A wind turbine's mast comes in two lengths, and this piece is the socket at the foot of the upper one. Taking its mouth as zero, the lower mast enters with a taper of 1 in 30 on the diameter, 48.1 mm across at the mouth and 44.6 mm at its end, 105 mm up. That taper alone must set the height. It has a keyway 5 mm wide, from 4.5 to 23.5 mm up, for an M4 set screw. The upper mast is a 48.3 mm tube with a 2 mm wall; it starts 145 mm up and is joined for good. Three 6.1 mm leads pass through. Wind pushes with up to 230 N, 1,200 mm above the mouth, and the joint stands in rain. Yearly need: 3,000.

A socket that wedges needs a true taper, so I turn it from S355 tube, which also welds well to the mast. The bore follows the 1:30 taper for 110 mm, leaving 5 mm over the lower mast's end in bare steel, and has a short lead-in at the mouth.

Outside it is 52.5 mm across. The wall is 2.2 mm just above the lead-in and grows to 4 mm at the bore's floor. Above 115 mm it cones down to 48.3 mm, flush with the upper tube. A pilot of 44 mm, 6 mm long, enters that tube's 44.3 mm bore, centres it and backs the butt weld. The weld sees 230 N × 1.055 m on 3.23 cm³, or 75 MPa.

The M4 thread sits 8 mm up, where the 2.3 mm wall gives about three turns. That is enough for a screw that only locks. It is galvanised inside and out after welding, and the M4 thread is tapped after that, as zinc would clog it. The zinc in this bore and on the lower mast lifts the socket by 3 to 11 mm, so 8 to 16 mm are left over that mast's end. The keyway runs on 15.5 mm above the screw's bare-steel height, so the screw still meets it.

The part in OpenSCAD (millimetres):

```openscad
// Mast bell.

$fn = 180;

EDGE = 0.5;  // broken edges of turned pieces
NOSE_R = 0.4;  // turned inside corners
MAST_D = 48.3;  // 1-1/2 in pipe size (ISO 4200)
BELL_D = 52.5;
BELL_BORE = 48.1;  // at its mouth
JOINT_TAPER = 1 / 30;  // on the diameter: the bell wedges on the lower mast's end, which alone sets its height
BELL_DEPTH = 110;
BELL_TAPER = 35;
BELL_BAND = 115;  // the straight part of its outside
BELL_LEAD = [0.5, 1.5];  // lead-in of its mouth: wide, long
BELL_THROAT = 41;
BELL_PILOT = [44, 6];  // centres the upper tube and backs its weld: diameter, long
BELL_SCREW_Z = 8;  // above the mouth
MAST_SCREW = [4, 0.7, 5, 2];  // set screw: diameter, pitch, length, key
BELL_FLOOR_D = BELL_BORE - BELL_DEPTH * JOINT_TAPER;

eps = 0.01;

function xy(p) = [p[0], p[1]];
function unit(v) = v / norm(v);

// The arc that rounds corner p between its neighbours a and b
function arc(a, p, b, r, steps = 12) =
    let (u = unit(a - p), v = unit(b - p),
         half = acos(u * v) / 2,
         middle = unit(u + v),
         centre = p + middle * r / sin(half),
         turn = u[1] * v[0] - u[0] * v[1] > 0 ? 1 : -1,
         start = atan2(-middle[1], -middle[0]) - turn * (90 - half))
    [for (i = [0:steps])
        let (t = start + turn * (180 - 2 * half) * i / steps)
        centre + r * [cos(t), sin(t)]];

// A closed profile through [u, v] or [u, v, corner radius]
module outline(points) {
    n = len(points);
    polygon([for (i = [0:n - 1])
        let (p = points[i])
        each len(p) > 2
            ? arc(xy(points[(i + n - 1) % n]), xy(p), xy(points[(i + 1) % n]), p[2])
            : [p]]);
}

// The upper tube's expanded end is a turned piece, butt welded on
module bell() {
    throat = BELL_THROAT / 2;
    pilot = BELL_PILOT[0] / 2;
    weld = BELL_DEPTH + BELL_TAPER;
    difference() {
        rotate_extrude()
            outline([
                [BELL_BORE / 2 + BELL_LEAD[0], 0],
                [BELL_D / 2, 0, EDGE],
                [BELL_D / 2, BELL_BAND],
                [MAST_D / 2, weld],
                [pilot, weld],
                [pilot, weld + BELL_PILOT[1], EDGE],
                [throat, weld + BELL_PILOT[1]],
                [throat, BELL_DEPTH],
                [BELL_FLOOR_D / 2, BELL_DEPTH, NOSE_R],
                [(BELL_BORE - BELL_LEAD[1] * JOINT_TAPER) / 2, BELL_LEAD[1]]
            ]);
        translate([0, 0, BELL_SCREW_Z])
            rotate([0, 90, 0])
                cylinder(d = MAST_SCREW[0], h = BELL_D / 2 + eps);  // M4
    }
}

bell();
```
